An underwater cleaner stays upright because of one weight low in its body.

- It must weigh 1.7 N under water, within 0.1 N.
- It sits in a plastic pocket 32.9 mm deep and 28.1 mm wide at the floor, widening 0.7° a side upward. A stop closes the pocket 58.3 mm above its floor.
- The pocket is always wet with chlorinated water and drains when the cleaner is lifted out.
- The body jolts about 12 times a second, and the weight must not rattle.
- No toxic metal.
- 20,000 a year, at low cost.

The pocket holds over 54 cm³, and 1.7 N in water takes about 31 cm³ of zinc: 205 g less 31 g of displaced water. Steel would do for weight but rusts in pool water, and lead is ruled out. Zinc die casts cheaply at this volume.

Even spread over the pocket's full height and depth, a solid block would be about 16 mm thick and could cast porous. I rib it instead: a block 31 × 27.2 × 57.5 mm with a 4.5 mm web and six ribs 5.8 mm thick. The long ribbed shape also gives a bedding sealant plenty to grip, so that it can't rattle.

The mould parts through the web. The slots lean 1.8° a side and the outside 1°, so both halves draw without slides. The slots' inner corners have 1 mm radii. After tumbling, 120 µm of powder coating seals the zinc from the water, and the block still clears the pocket's narrow end. Coated it is 57.74 mm long, which leaves 0.56 mm under the stop for the sealant bed and a casting tolerance of some ±0.2 mm; a 58 mm block would leave only 0.06 mm. The cover's leg forms the stop and is drawn to follow the block's length, so I ask the cover's designer to fix the leg at 17.4 mm from the pocket's rim, which holds the stop at 58.3 mm.

The part in FreeCAD (millimetres):

```python
"""Ballast. A ribbed block, so that no wall is too thick to cast sound.

The origin is the block's centre, with x along the pocket's depth, y across its width and z up from its floor.
"""

import math
import FreeCAD as App
import Part
from FreeCAD import Vector

BOX_X = 81
BALLAST_X, BALLAST_HALF, BALLAST_L, BALLAST_RIBS, BALLAST_RIB, BALLAST_WEB = (45.5, 76.5), 13.6, 57.5, 6, 5.8, 4.5  # the length leaves 0.8 under the stop for coating, sealant and tolerance


def rise(run, angle):
    return run * math.tan(math.radians(angle))


def outline(y, inset):
    """The block's rounded outline at y, drawn in by inset."""
    radius = 2 - inset
    x = (BALLAST_X[1] - BALLAST_X[0]) / 2 - 2
    z = BALLAST_L / 2 - 2
    arcs = []
    for k, (cx, cz) in enumerate([(x, z), (-x, z), (-x, -z), (x, -z)]):
        angles = [math.radians(90 * k + a) for a in (0, 45, 90)]
        arcs.append([Vector(cx + radius * math.cos(a), y, cz + radius * math.sin(a)) for a in angles])
    edges = []
    for k, arc in enumerate(arcs):
        edges.append(Part.Arc(*arc).toShape())
        edges.append(Part.LineSegment(arc[2], arcs[(k + 1) % 4][0]).toShape())
    return Part.Wire(edges)


pitch, depth = (BALLAST_L - BALLAST_RIB) / (BALLAST_RIBS - 1), BALLAST_HALF - BALLAST_WEB / 2
gap, lean = (pitch - BALLAST_RIB) / 2, rise(depth, 2)

half = Part.makeLoft([outline(0, 0), outline(BALLAST_HALF, rise(BALLAST_HALF, 1))], True, True)
part = half.fuse(half.mirror(Vector(0, 0, 0), Vector(0, 1, 0))).removeSplitter()

for side in (1, -1):
    for k in range(BALLAST_RIBS - 1):
        z, root, mouth = (k + 1 - BALLAST_RIBS / 2) * pitch, side * BALLAST_WEB / 2, side * (BALLAST_HALF + 1)
        points = [(root, z - gap), (root, z + gap), (mouth, z + gap + lean), (mouth, z - gap - lean)]
        profile = Part.makePolygon([Vector(-BOX_X, py, pz) for py, pz in points + points[:1]])
        slot = Part.Face(profile).extrude(Vector(2 * BOX_X, 0, 0))
        floor_edges = [e for e in slot.Edges if e.BoundBox.XLength > BOX_X and abs(e.CenterOfMass.y - root) < 1e-4]
        part = part.cut(slot.makeFillet(1, floor_edges))

result = part.removeSplitter()
Part.show(result)
```
